One shaft carries everything that turns in this servo motor. Depths run rearward from the machine face.

- Output: 32 k6 from −58 to 0; key 10 × 8 × 45 centred at −29; M12 centre thread, 28 deep at least.
- Fixed bearing: 35 bore, 12.5 to 29.5, held both ways.
- Rotor core with its end plates: 45 bore, 45.6 to 120.4, pressed on from the front.
- Rear bearing: 30 bore, 153.5 to 169.5, its inner ring held.
- Resolver rotor: 17 bore, 180 to 206, with a 3 × 3 × 12 key in line with the output key, clamped from the end.

Loads: 1,500 N across at −29, 500 N along, 55 N·m peak, 3,000 rpm. The winding heads leave radius 50 free. 12,000 a year.

The bores fix most diameters, and they fall away in both directions from a 52 mm collar behind the core. So each part slides on from its own end and stops at a shoulder. C45 bar, turned and then ground at the fits, is strong enough: with bearing centres at 21 and 161.5, bending reaches about 18 MPa at the front circlip groove, 33 mm across.

The core's seat is 45.06 mm and knurled, so that the press fit carries the torque. A 42 mm neck before it is the front bearing's shoulder. Circlip grooves hold both inner rings. Reliefs 2 wide and 0.3 deep let the grinding wheel run out at the fits.

The stub ends at 205.5, half a millimetre inside the resolver rotor, so a washer under an M8 screw clamps the rotor and not the shaft. The M12 thread is tapped to a depth of 33.5, so that it is full down to 28.

The part in CadQuery (millimetres):

```python
"""Shaft."""

from math import radians, tan
import cadquery as cq

STACK_AT = 44
REAR_AT = 122
HOUSING_AT = 178
REAR_L = HOUSING_AT - REAR_AT
LEAD_IN = 0.5
PITCH = {2.5: 0.45, 4: 0.7, 5: 0.8, 6: 1, 8: 1.25, 12: 1.75}
TAP_DRILL = {4: 3.3, 5: 4.2, 6: 5, 8: 6.8, 12: 10.2}
DRILL_ANGLE, TAP_RUN_OUT = 140, 2
FRONT_BEARING, FRONT_BEARING_AT = (35, 72, 17, 11, 9), 12.5  # 6207
REAR_BEARING, REAR_BEARING_AT = (30, 62, 16, 9.5, 9), 153.5  # 6206
SHAFT_GROOVE_W = 1.6
FRONT_GROOVE_D = 33
REAR_GROOVE_D = 28.6
FRONT_SEAT_END = FRONT_BEARING_AT + FRONT_BEARING[2]
REAR_SEAT_END = REAR_BEARING_AT + REAR_BEARING[2]
SEAT_AT = REAR_L + 8
SHEET = 0.35
SHEETS = 208
IRON_L = SHEETS * SHEET
END_RING_T = (REAR_AT - STACK_AT - IRON_L) / 2  # a steel ring ends the stator's stack at STACK_AT and at REAR_AT; the rotor's core is as long as the sheets between them
IRON_AT, IRON_END = STACK_AT + END_RING_T, REAR_AT - END_RING_T
CORE_BORE = 45
CORE_PRESS = 0.06
PLATE_T = 1
SHAFT_D, SHAFT_L, SHAFT_CHAMFER = 32, 58, 1
CENTRE_THREAD, CENTRE_MOUTH, CENTRE_BORE, CENTRE_BORE_L = 12, 18, 13, 9.5
CENTRE_TAP = 33.5  # the tap's lead runs past the standard's 28 of full thread, in a hole 37 deep
KEY_W = 10
KEY_H = 8
KEY_L = 45
KEY_DEPTH = 5
KEY_AT = -29
KEYWAY_W = KEY_W - 0.03  # P9
FRONT_NECK_D, COLLAR_D, COLLAR_L, REAR_NECK_D, STUB_NECK_D = 42, 52, 22, 38, 24
CORE_AT, COLLAR_AT = IRON_AT - PLATE_T - 2, IRON_END + PLATE_T
REAR_JOURNAL_END, STUB_TAP, STUB_MOUTH = REAR_SEAT_END + 5, 18, 10
RELIEF_W, RELIEF_DEPTH = 2, 0.3
JOURNAL_PRESS = 0.012  # k6
FRONT_JOURNAL_D, REAR_JOURNAL_D = FRONT_BEARING[0] + JOURNAL_PRESS, REAR_BEARING[0] + JOURNAL_PRESS
RESOLVER_L = 26
STUB_D = 17
RESOLVER_PILOT = 6
RESOLVER_AT = REAR_AT + SEAT_AT - RESOLVER_PILOT
SHAFT_END = RESOLVER_AT + RESOLVER_L - 0.5
STUB_KEY_W, STUB_KEY_L, STUB_KEY_DEPTH, STUB_KEY_AT = 3, 12, 1.8, RESOLVER_AT + 13  # DIN 6885 A, in line with the drive's key
STUB_KEYWAY_W = STUB_KEY_W - 0.02  # P9


def spun(corners):
    """A solid of revolution about z through corners (r, z)."""
    return cq.Workplane("XZ").polyline(corners).close().revolve(360, (0, 0), (0, 1))


def ring(inside, outside, start, end):
    return spun([(inside / 2, start), (outside / 2, start), (outside / 2, end), (inside / 2, end)])


def drilled_depth(thread, depth):
    return depth + TAP_RUN_OUT * PITCH[thread]


def point_length(d):
    return d / 2 / tan(radians(DRILL_ANGLE / 2))


def tapped_hole(thread, depth, face, way):
    """A blind tapped hole from z = face, with the drill's run-out and point."""
    r, end = TAP_DRILL[thread] / 2, drilled_depth(thread, depth)
    rows = [(0, 0), (thread / 2, 0), (thread / 2, depth), (r, depth), (r, end), (0, end + point_length(2 * r))]
    return spun([(x, face + way * z) for x, z in rows])


def shaft_steps():
    """Diameter, start and end of each length of the shaft."""
    ends = [(SHAFT_D, 0), (FRONT_JOURNAL_D, FRONT_SEAT_END), (FRONT_NECK_D, CORE_AT), (CORE_BORE + CORE_PRESS, COLLAR_AT), (COLLAR_D, COLLAR_AT + COLLAR_L),
            (REAR_NECK_D, REAR_BEARING_AT), (REAR_JOURNAL_D, REAR_JOURNAL_END), (STUB_NECK_D, RESOLVER_AT), (STUB_D, SHAFT_END)]
    return [(d, start, end) for (d, end), start in zip(ends, [-SHAFT_L] + [end for _, end in ends])]


def shaft_profile():
    """Radius and depth along the shaft, with a lead-in on each step."""
    steps, rows = shaft_steps(), []
    for k, (d, start, end) in enumerate(steps):
        r, lead = d / 2, SHAFT_CHAMFER if k == 0 else LEAD_IN
        rows += [(r - lead, start), (r, start + lead)] if k == 0 or steps[k - 1][0] < d else [(r, start)]
        rows += [(r, end - LEAD_IN), (r - LEAD_IN, end)] if k == len(steps) - 1 or steps[k + 1][0] < d else [(r, end)]
    return rows


def shaft_grooves():
    """Diameter, start and width of the circlip grooves and grinding reliefs."""
    relief = lambda d, start: (d - 2 * RELIEF_DEPTH, start, RELIEF_W)
    return [relief(SHAFT_D, -RELIEF_W), (FRONT_GROOVE_D, FRONT_BEARING_AT - SHAFT_GROOVE_W, SHAFT_GROOVE_W), relief(FRONT_BEARING[0], FRONT_SEAT_END - RELIEF_W),
            relief(REAR_BEARING[0], REAR_BEARING_AT), (REAR_GROOVE_D, REAR_SEAT_END, SHAFT_GROOVE_W), relief(STUB_D, RESOLVER_AT)]


def keyway(length, width, height, floor, at):
    """A round-ended keyway's cutter, from x = floor outward, centred on z = at."""
    return cq.Workplane("YZ", origin=(floor, 0, at)).slot2D(length, width, 90).extrude(height)


cone = (CENTRE_MOUTH - CENTRE_BORE) / 2 / tan(radians(30))
shaft = spun([(0, -SHAFT_L), *shaft_profile(), (0, SHAFT_END)])
for d, start, width in shaft_grooves():
    shaft = shaft.cut(ring(d, COLLAR_D, start, start + width))
shaft = (
    shaft
    .cut(tapped_hole(CENTRE_THREAD, CENTRE_TAP, -SHAFT_L, 1))
    .cut(spun([(0, -SHAFT_L), (CENTRE_MOUTH / 2, -SHAFT_L), (CENTRE_BORE / 2, cone - SHAFT_L), (CENTRE_BORE / 2, CENTRE_BORE_L - SHAFT_L),
               (0, CENTRE_BORE_L + point_length(CENTRE_BORE) - SHAFT_L)]))
    .cut(tapped_hole(8, STUB_TAP, SHAFT_END, -1))
    .cut(spun([(0, SHAFT_END), (STUB_MOUTH / 2, SHAFT_END), (0, SHAFT_END - STUB_MOUTH / 2 / tan(radians(30)))]))
    .cut(keyway(KEY_L, KEYWAY_W, KEY_H, SHAFT_D / 2 - KEY_DEPTH, KEY_AT))
    .cut(keyway(STUB_KEY_L, STUB_KEYWAY_W, STUB_KEY_W, STUB_D / 2 - STUB_KEY_DEPTH, STUB_KEY_AT))
)

result = shaft
```
